Job: close the underside of a motor box on a spraying drone, carry the speed controller inside it, and hold a spray nozzle beyond its outer end.

Interfaces, from the motor's axis, X outward along the arm, in mm:
- Box: x −47 to 43, 48 wide, corners 5; threaded M3 at x −42.5 and 38.5, y ±19.5.
- Speed controller, on the upper face: M3 from below at x −20 and 26, y −6.5. Its body is 62 × 25, centred at (3, −6.5).
- Nozzle, hanging below: M3 from above at x 58, y ±19. Its flange is 14 along X and 46 across.

Also:
- The nozzle weighs 33 g; a snagged hose can pull up or down on it with 30 N.
- Water that gets into the box must run out.
- Crop chemicals wet this part in normal use.
- 800 a year.

The nozzle sits 15 mm outside the box, so the cover simply runs on and becomes its bracket. That saves a separate part and its screws.

A 30 N pull downward bends the plate most at the outer box screws: 30 × 19.5 = 585 N mm over 41.6 × 2² / 6 = 27.7 mm³ is 21 MPa. Phenolic laminate of 2 mm bears that easily. It does not corrode, and it is routed without tooling.

The plate ends at x = 68, which is 3 mm past the nozzle's flange. It keeps the box's full 48 mm width to the end, so the nozzle screws at ±19 have 5 mm of edge. The outer corners are rounded to 5 mm.

A 5 mm drain hole at (26, 13) lies beside the controller's body, not under it, so water can reach it. The eight screw holes are 3.2 mm, and the controller comes out with the cover for repair.

The model, in FreeCAD:

```python
"""Nozzle plate."""

import FreeCAD as App
import Part
from FreeCAD import Vector

M3_PLATE = 3.2
SHEET_T = 2
BOX_X = (-47, 43)
BOX_W = 48
BOX_ROUND = 5
BOX_SCREWS = [(x, y) for x in (-42.5, 38.5) for y in (-19.5, 19.5)]
ESC_AT = (3, -6.5)
ESC_SCREW_PITCH = 46
DRAIN_D, DRAIN_AT = 5, (26, 13)
NOZZLE_X, NOZZLE_PLATE_END, NOZZLE_SCREW_Y = 58, 68, 19


def both(half):
    return -half, half


def drilled(plate, points, d=M3_PLATE):
    holes = [Part.makeCylinder(d / 2, SHEET_T + 2, Vector(x, y, -1)) for x, y in points]
    return plate.cut(holes)


def box_plate(end=BOX_X[1]):
    plate = Part.makeBox(end - BOX_X[0], BOX_W, SHEET_T, Vector(BOX_X[0], -BOX_W / 2, 0))
    corners = [e for e in plate.Edges if e.BoundBox.ZLength > SHEET_T / 2]
    return plate.makeFillet(BOX_ROUND, corners)


ESC_SCREWS = [(ESC_AT[0] + x, ESC_AT[1]) for x in both(ESC_SCREW_PITCH / 2)]
NOZZLE_SCREWS = [(NOZZLE_X, y) for y in both(NOZZLE_SCREW_Y)]

part = box_plate(NOZZLE_PLATE_END)
part = drilled(part, BOX_SCREWS + ESC_SCREWS + NOZZLE_SCREWS)
part = drilled(part, [DRAIN_AT], DRAIN_D)

result = part
Part.show(result)
```
